The upright slide of a stone saw needs a front cover that keeps spray off its guide columns, 60 a year. It is carried by two horizontal plates, 456 mm wide: the lower is 25 mm thick, the upper 35 mm, and they span 1,340 mm over their outer faces. Each has M6 threads in both side edges, 12.5 mm above its underside, 25 and 80 mm behind its front edge.

As the slide travels, two fixed tongues 430 mm wide, one above the other, pass up and down inside the cover, their fronts in line with the plates' front edges. A fixed wall lies 116.5 mm behind those edges. A name plate goes on the outside, on four M4 screws spaced 240 x 248 mm, its centre 909 mm above the lower end. The blade's hood rides on the slide too: its back stands 43 mm ahead of the plates' front edges, and it reaches 193 mm above the lower end. A depth rod runs up beside the cover, on the right as seen from the front. One arm on top of the upper plate and one under the lower plate hold it, and both cross the ends of the cover's right side. One person has to be able to take the cover off.

One folded sheet does the job: S235, 2 mm thick, laser-cut, bent four times and powder-coated. It weighs about 15 kg, so one person can handle it.

The sides are 460 mm apart outside, which fits the 456 mm plates exactly and leaves 13 mm to the tongues on each side. The front stands 30 mm ahead of the plates. It is not one wide flat: 260 mm in the middle lies flat, and a sloping strip on either side leads back to the corners. These creases stiffen a panel that is held only at its ends, 1,340 mm apart.

The sides reach 110 mm back, past both rows of screws, and end 6.5 mm short of the fixed wall. Eight 6.6 mm holes meet the plates' threads, so the screws are reached from the sides. They alone don't free the cover: the hood stands 13 mm ahead of its lowest 193 mm, and the depth rod's upper arm lies across its top. So first take out that arm's two M8 screws, loosen its set screw and lift it off the top of the rod, which the lower arm still holds. Left loose on the rod, it would drop. Then undo the eight screws, lift the cover 200 mm and bring it forward over the hood. Four clinch nuts hold the name plate, because 2 mm sheet is too thin for an M4 thread.

The part in CadQuery (millimetres):

```python
"""Slide cover. z = 0 is its lower end, its front looks toward -Y, and the plates' front edges lie at y = -350."""

import cadquery as cq

CLEAR = {4: 4.5, 5: 5.5, 6: 6.6, 8: 9, 10: 11, 12: 13.5, 16: 17.5, 20: 22}
CLINCH = {4: (5.4, 7.9, 2), 5: (6.4, 8.7, 2)}  # self-clinching nuts: hole, body, height
BUFFER = 30
COVER_T = 2
CARRIAGE_ZS = (1630, 2175)
CARRIAGE_T = 20
DECK_Z = 2115
DECK_TOP = DECK_Z + CARRIAGE_T
Z_RANGE = (-565, 150)
SLIDE_T = 25
HEAD_PLATE_T = 35
HEAD_PLATE_Z, SOLE_TOP = DECK_TOP + BUFFER - Z_RANGE[0], CARRIAGE_ZS[0] - BUFFER - Z_RANGE[1]
SLIDE_TOP = HEAD_PLATE_Z + HEAD_PLATE_T
SOLE_Z = SOLE_TOP - SLIDE_T
COVER_W, COVER_YS, COVER_CREASE, COVER_SCREW_YS = 460, (-240, -355, -380), 130, (-325, -270)
NAME_PLATE_Z = 2334
NAME_PLATE_HOLES = (240, 248)


def mirrored(half):
    """A symmetric outline from its right half."""
    return half + [(-x, y) for x, y in reversed(half)]


rear, edge, front = COVER_YS
height = SLIDE_TOP - SOLE_Z
bends = [(COVER_CREASE, front), (COVER_W / 2, edge)]

outside = (
    cq.Workplane("XY")
    .polyline(mirrored(bends + [(COVER_W / 2, rear)]))
    .close()
    .extrude(height)
    .edges("|Z and (not >Y)")
    .fillet(2 * COVER_T)
)
# the inside runs out past the open rear
inside = (
    cq.Workplane("XY")
    .polyline(mirrored(bends + [(COVER_W / 2, rear + 10)]))
    .close()
    .offset2D(-COVER_T)
    .extrude(height)
    .edges("|Z and (not >Y)")
    .fillet(COVER_T)
)

cover_screws = (
    cq.Workplane("YZ", origin=(0, 0, SLIDE_T / 2))
    .pushPoints([(y, z) for y in COVER_SCREW_YS for z in (0, HEAD_PLATE_Z - SOLE_Z)])
    .circle(CLEAR[6] / 2)
    .extrude(COVER_W, both=True)
)
name_plate_nuts = (
    cq.Workplane("XZ", origin=(0, front + 2 * COVER_T, NAME_PLATE_Z - SOLE_Z))
    .rarray(*NAME_PLATE_HOLES, 2, 2)
    .circle(CLINCH[4][0] / 2)
    .extrude(3 * COVER_T)
)

result = outside.cut(inside).cut(cover_screws).cut(name_plate_nuts)
```
